The robot balances on two wheels, so grip on smooth indoor floors matters. Its axle runs 33.5 mm above the floor. Please design the tyre.

The rim is 26 mm wide. Measured from its middle plane, it has a bead channel on each side from 8.9 to 11.5 mm, with its floor at 24.7 mm radius. Outside each channel is a flange of 26.9 mm radius; inside it, a rib of 26 mm radius. A foam ring, 61 mm in outside diameter and 15 mm wide, fills the space between the ribs and backs the tread.

The nearest fixed part is a deck, 16.5 mm inboard of the middle plane. The tyre carries up to 56 N and must pass 0.4 N m to the rim without glue. Students should be able to change it by hand. Quantity: 4,000 a year.

Natural rubber gives grip and stretches enough to be fitted by hand. The tyre is 67 mm in diameter and 26.4 mm wide, which leaves 3.3 mm to the deck.

It holds by its beads. They are moulded at 23.9 mm radius and 3 mm wide, for channels of 24.7 and 2.6 mm, so they sit stretched and nipped. To pass the 26.9 mm flange they stretch by 13 %, which hands can manage. Whether the grip holds 0.4 N m needs a test.

The carcass is 1.6 mm thick under the tread and leaves 0.4 mm round the foam. The tread is 1 mm deep, with a maze of blocks repeated 24 times. The crown falls by 0.4 mm at 10 mm from the middle.

The hollow inside is an undercut. The mould therefore has four tread segments, two side plates and a loose mandrel, from which the finished tyre is peeled.

CAD program (FreeCAD, mm):

```python
"""Tyre. Its middle is z = 0."""

import FreeCAD as App
import Part
from FreeCAD import Vector

TYRE_R, TYRE_W = 33.5, 26.4
RIM_W, FLANGE_R, FLANGE_T = 26, 26.9, 1.5
BARREL_R = 24.7
BEAD_W = 2.6
BEAD_RIB_R = 26
FLANK = 0.2
BEAD_STRETCH, BEAD_NIP = 0.8, 0.4  # the beads as moulded are so much smaller in radius, and wider, than their channels
TREAD_DEPTH, CARCASS, CROWN_DROP, SHOULDER_Z = 1, 1.6, 0.4, 10
TREAD_PITCHES, SHOULDER_SHIFT = 24, 4.5  # degrees by which the shoulder blocks are turned from the middle ones, the two shoulders in opposite directions
MIDDLE_BLOCK = [(-3, -6.6), (-3.8, -5.8), (-3.8, 1.8), (-0.6, 1.8), (-0.5, -2.2), (0.3, -3), (3.7, -3), (3.7, -4.2), (1.3, -6.6)]
MIDDLE_SIPE = [(1, -5.2), (1, -4.4), (-1.7, -4.4), (-1.7, 0), (-2.5, 0), (-2.5, -5.2)]
SHOULDER_RIB = [(3.6, -12.9), (3.6, -8.7), (2.6, -7.7), (-2.6, -7.7), (-3.6, -8.7), (-3.6, -12.9), (-2.4, -12.9), (-2.4, -9.1), (2.4, -9.1), (2.4, -12.9)]
SHOULDER_STUD = [(1.6, -12.9), (1.6, -9.9), (-1.6, -9.9), (-1.6, -12.9), (-0.4, -12.9), (-0.4, -11.2), (0.4, -11.2), (0.4, -12.9)]

ORIGIN, X_AXIS, Z_AXIS = Vector(0, 0, 0), Vector(1, 0, 0), Vector(0, 0, 1)
STEP = 360 / TREAD_PITCHES


def bar(outline):
    """A bar along +x from the axis to beyond the tread, its outline given in y and z."""
    points = [Vector(0, y, z) for y, z in outline]
    return Part.Face(Part.makePolygon(points + points[:1])).extrude(Vector(TYRE_R + 1, 0, 0))


def mirrored(points):
    """The points on the other side of z = 0, in reverse order."""
    return [Vector(p.x, p.y, -p.z) for p in reversed(points)]


def tread_pitch():
    """The blocks of one tread pitch, about +x."""
    half, crown = TYRE_W / 2, TYRE_R - CROWN_DROP
    top = Part.Arc(Vector(crown, 0, -SHOULDER_Z), Vector(TYRE_R, 0, 0), Vector(crown, 0, SHOULDER_Z)).toShape()

    # the shoulder arcs run on tangent from the ends of the top
    start, end = Vector(crown, 0, SHOULDER_Z), Vector(TYRE_R - 2.4, 0, half)
    tangent = top.tangentAt(top.LastParameter)
    length = (end - start).Length
    chord = (end - start) * (1 / length)
    middle = start + (tangent + chord) * (length / (2 * (1 + tangent.dot(chord))))
    shoulder = [start, middle, end]

    under = [end, Vector(TYRE_R - 3.4, 0, half), Vector(TYRE_R - TREAD_DEPTH - CARCASS / 2, 0, SHOULDER_Z - 2)]
    edges = [top, Part.Arc(*shoulder).toShape()]
    edges += Part.makePolygon(under + mirrored(under)).Edges
    edges.append(Part.Arc(*mirrored(shoulder)).toShape())
    profile = Part.Face(Part.Wire(edges))
    tread = profile.rotated(ORIGIN, Z_AXIS, -STEP).revolve(ORIGIN, Z_AXIS, 2 * STEP)

    bars = [
        bar(MIDDLE_BLOCK).cut(bar(MIDDLE_SIPE)),
        bar(SHOULDER_RIB).rotated(ORIGIN, Z_AXIS, -SHOULDER_SHIFT),
        bar(SHOULDER_STUD).rotated(ORIGIN, Z_AXIS, -SHOULDER_SHIFT),
    ]
    blocks = []
    for flip in (0, 180):
        for b in bars:
            blocks += tread.common(b.rotated(ORIGIN, X_AXIS, flip)).Solids
    return blocks


def tyre_section():
    """The carcass under the tread, with beads that sit in the rim's two channels."""
    half, floor = TYRE_W / 2, TYRE_R - TREAD_DEPTH
    bead, inside = RIM_W / 2 - FLANGE_T, floor - CARCASS
    grooves = [(floor, 5), (floor - CROWN_DROP, SHOULDER_Z), (floor - 1.1, half - 1.1), (floor - 1.9, half - 0.2)]
    seat = [(FLANGE_R + 0.1, RIM_W / 2), (FLANGE_R + 0.1, bead + FLANK), (BARREL_R - BEAD_STRETCH, bead), (BARREL_R - BEAD_STRETCH, bead - BEAD_W - BEAD_NIP), (BEAD_RIB_R, bead - BEAD_W - BEAD_NIP)]
    lining = [(floor - 4, half - 2.4), (inside - 1.2, half - 2.4), (inside - 0.3, SHOULDER_Z - 0.6), (inside, 5)]
    outer = [Vector(r, 0, z) for r, z in grooves]
    inner = [Vector(r, 0, z) for r, z in seat + lining]
    wall = [outer[-1], Vector(floor - 3.4, 0, half), inner[0]]

    edges = Part.makePolygon(mirrored(outer) + outer).Edges
    edges.append(Part.Arc(*wall).toShape())
    edges += Part.makePolygon(inner + mirrored(inner)).Edges
    edges.append(Part.Arc(*mirrored(wall)).toShape())
    return Part.Face(Part.Wire(edges))


carcass = tyre_section().revolve(ORIGIN, Z_AXIS, 360)
pitch = tread_pitch()
blocks = [block.rotated(ORIGIN, Z_AXIS, i * STEP) for i in range(TREAD_PITCHES) for block in pitch]
tyre = carcass.multiFuse(blocks)

# +x lies midway between two pitches
result = tyre.rotated(ORIGIN, Z_AXIS, STEP / 2)
Part.show(result)
```
